Innermost free rib of a UAV's wing, 119.5 mm outboard of the root. Datum: y aft from the leading edge, z up from the chord plane.
- Skins 0.4 mm thick lie over it. The wing's surface peaks at z = 32.5 (y = 177) and -24.1 (y = 107).
- It fits between a leading edge ending at y = 7.0 and a rear spar starting at y = 459.7.
- Two webs cross it: 0.6 mm at y = 66 and 0.8 mm at y = 156. The second has 4 mm square caps on its aft face, centred at z = 28.5 and -21.1.
- Two sleeves pass through: 26.4 mm at y 175, z 0, and 15.4 mm at y 372, z 2.
- A servo bracket is glued to its inboard face, y 210 to 262, z -8 to 10.
- Loads: 23 N of lift at 4 g; rod pull of 67 N through the bracket.
- 50 a year, both wings.

The webs and sleeves cross this rib square or nearly so, which suits a flat plate: 2 mm plywood, laser cut. Its outline is the wing's section less the skins.

Both webs run the full span, so rib and web are halved into each other. The rib's slots are open from the chord plane upward, with 0.3 mm of play. Notches at the top and bottom edges let the caps lie in after the web. The sleeve holes are 26.7 and 15.7 mm, enough to thread on and glue.

Six windows lighten the plate, with rims and posts of about 4 mm. None is cut beside the sleeves or behind the servo bracket, because the rod's pull and the joint's load enter there. Above the bracket a separate slot, 62 x 10 mm, takes out wood that carries little.

CAD program (CadQuery, mm):

```python
"""Wing rib A."""

import math
import cadquery as cq

SPAN = 2500
PLY = 2
CUT_PLAY = 0.3
HANDS = (1, -1)  # upper and lower side of the section
BOOM_X = 349
BOOM_D = 18
CHEEK = 0.5
SOCKET_HALF = BOOM_D / 2 + CHEEK
WING_X = BOOM_X + SOCKET_HALF + PLY
JOINERS = [(175, 0, 26.4), (372, 2, 15.4)]  # y, z and sleeve diameter
SKIN, NOSE_R, RAMP = 0.4, 5, 5
WINGLET_T = 3
TIP_X = SPAN / 2 - WINGLET_T - 1.5 - WING_X
SWEEP, HINGE_Y, HINGE_GAP, SPAR_W, SPAR_H = 21, 514, 3, 6, 10  # the hinge line sweeps forward
SPAR_FRONT = HINGE_GAP / 2
ARC_SLOPES, TIP_SCALE = (90, 30, 15, 0), 0.28
WING_ARCS = {1: ((94, 520), 7), -1: ((65, 370), 5)}  # brow and crest radius at the root, and the slope of the straight run
WINDOW_X = 22
WINDOW_PITCH = 39
RIB_X, RIB_RIM, RIB_BAY = WINDOW_X + WINDOW_PITCH * 2.5, 4, 62  # under a bar between the windows of the wing's upper skin
WEB_Y, WEB = 66, 0.6  # closes the torsion box ahead of the upper skin's windows
WING_SPAR_Y = 161.2
WING_SPAR_SWEEP = 2.5
SPAR_WEB = 0.8
CAP = 4
CAP_LENGTH = 750
CAPS = [(31.5, 12.6), (-23.3, -9.6)]  # the height of the upper and the lower one, at the root and at its end
WING_BENDS = {1: [(22, 15), (100, 12.5), (70, 8.5), (80, 2), (130, -3.5), (400, -7)], -1: [(15, 15), (90, 7.5), (90, 0), (800, -2.5), (800, -5)]}
WING_SERVO = dict(length=40, thick=20)
WING_SERVO_AT = (101, 246, 20)


def sin(degrees):
    return math.sin(math.radians(degrees))


def cos(degrees):
    return math.cos(math.radians(degrees))


def tan(degrees):
    return math.tan(math.radians(degrees))


def wing_chord(x):
    """From the leading edge to the back of the rear spar, x outboard of the wing's root."""
    return HINGE_Y - x * tan(SWEEP) - SPAR_FRONT / cos(SWEEP)


OUTBOARD = RIB_X + PLY / 2
END = wing_chord(OUTBOARD) - SPAR_W / cos(SWEEP)
SPAR_Y = WING_SPAR_Y - RIB_X * tan(WING_SPAR_SWEEP)
SERVO_Y = WING_SERVO_AT[1] + (WING_SERVO["thick"] - WING_SERVO["length"]) / 2

# where the ramp behind the nose meets the brow, on the outside of the skin
RAMP_SLOPE = ARC_SLOPES[1]
RAMP_Y = NOSE_R * (1 - sin(RAMP_SLOPE)) + RAMP * cos(RAMP_SLOPE)
RAMP_Z = NOSE_R * cos(RAMP_SLOPE) + RAMP * sin(RAMP_SLOPE)


def foil_arcs(side):
    """Brow, crest and back under the skin: centre, radius and the slope at the aft end, heights away from the chord."""
    radii, run_slope = WING_ARCS[side]
    y, z, arcs = RAMP_Y, RAMP_Z, []
    for root_r, a, b in zip(radii, ARC_SLOPES[1:], ARC_SLOPES[2:]):
        r = root_r * (1 + (TIP_SCALE - 1) * OUTBOARD / TIP_X)
        cy, cz = y + r * sin(a), z - r * cos(a)
        arcs.append((cy, cz, r - SKIN, b))
        y, z = cy - r * sin(b), cz + r * cos(b)
    left = wing_chord(OUTBOARD) - y
    back = (left * sin(run_slope) - (z - SPAR_H / 2) * cos(run_slope)) / (1 - cos(run_slope))
    return [*arcs, (y, z - back, back - SKIN, -run_slope)]


def height_at(side, y):
    for cy, cz, r, slope in foil_arcs(side):
        aft = cy - r * sin(slope)
        if aft >= y:
            return side * (cz + math.sqrt(r ** 2 - (y - cy) ** 2))
    return side * (cz + r * cos(slope) + (y - aft) * tan(slope))


def creased(side):
    """The way of a skin over one side of a section: its flats touch the arcs.

    Gives the front end, the start and end of every bend, and the aft end."""
    arcs = foil_arcs(side)
    y, z, slope = RAMP_Y + SKIN * sin(RAMP_SLOPE), RAMP_Z - SKIN * cos(RAMP_SLOPE), RAMP_SLOPE
    points = [(y, z)]
    for radius, onward in WING_BENDS[side]:
        cy, cz, r, _ = next(arc for arc in arcs if arc[3] < onward + 0.01)
        reach = ((cz - z) * cos(onward) - (cy - y) * sin(onward) + r) / sin(slope - onward)
        corner_y, corner_z = y + reach * cos(slope), z + reach * sin(slope)
        setback = (radius - SKIN) * tan((slope - onward) / 2)
        points.append((corner_y - setback * cos(slope), corner_z - setback * sin(slope)))
        y, z, slope = corner_y + setback * cos(onward), corner_z + setback * sin(onward), onward
        points.append((y, z))
    points.append((END, z + (END - y) * tan(slope)))
    return [(py, side * pz) for py, pz in points]


def rib_blank():
    """From the leading edge's back to the rear spar, under the skins."""
    upper, lower = creased(1), creased(-1)
    blank = cq.Workplane("XY").moveTo(*lower[0])
    for points in (upper, lower[::-1]):
        blank = blank.lineTo(*points[0])
        for bend_start, bend_end in zip(points[1:-1:2], points[2:-1:2]):
            blank = blank.lineTo(*bend_start).tangentArcPoint(bend_end, relative=False)
        blank = blank.lineTo(*points[-1])
    return blank.close().extrude(PLY)


def rib_window(y0, y1, margin):
    ys = [y0, (y0 + y1) / 2, y1] if y1 - y0 > 45 else [y0, y1]
    points = [(y, round(height_at(-1, y)) + margin + 0.1 * (y in ys[1:-1])) for y in ys]
    points += [(y, round(height_at(1, y)) - margin - 0.1 * (y in ys[1:-1])) for y in ys[::-1]]
    window = cq.Sketch().polygon([*points, points[0]]).vertices().fillet(2)
    return cq.Workplane("XY").placeSketch(window).extrude(PLY)


def rib_bays():
    """The stretches of a wing rib that are clear of web, tubes and servo, split by posts."""
    solid = [(WEB_Y, 5), (SPAR_Y + CAP / 2, CAP + 4), (SERVO_Y, 36)]
    solid += [(y, sleeve / 2 + 8) for y, _, sleeve in JOINERS]
    edges = [18, *[y + way * half for y, half in sorted(solid) for way in (-1, 1)], END - 28]
    for y0, y1 in zip(edges[::2], edges[1::2]):
        count = math.ceil((y1 - y0) / RIB_BAY) * (y1 - y0 > 15)
        for k in range(count):
            start = y0 + k * (y1 - y0 + RIB_RIM) / count
            yield round(start), round(start + (y1 - y0 + RIB_RIM) / count - RIB_RIM)


def slot(y, z, along, across):
    return cq.Workplane("XY").center(y, z).rect(along + CUT_PLAY, across + CUT_PLAY).extrude(PLY)


def cap_z(level, x):
    root, end = CAPS[level]
    return root + (end - root) * x / CAP_LENGTH


rib = rib_blank()
for bay in rib_bays():
    rib = rib.cut(rib_window(*bay, RIB_RIM))

# above the servo's bracket
rib = rib.cut(cq.Workplane("XY").center(SERVO_Y, 17).rect(62, 10).extrude(PLY).edges("|Z").fillet(3))

rib = rib.cut(slot(WEB_Y, 20, WEB, 40)).cut(slot(SPAR_Y, 20, SPAR_WEB, 40))
for level, side in enumerate(HANDS):
    rib = rib.cut(slot(SPAR_Y + CAP / 2, cap_z(level, RIB_X) + side * CAP, SPAR_WEB + CAP, 3 * CAP))

for y, z, sleeve in JOINERS:
    rib = rib.cut(cq.Workplane("XY").center(y, z).circle((sleeve + CUT_PLAY) / 2).extrude(PLY))

result = rib
```
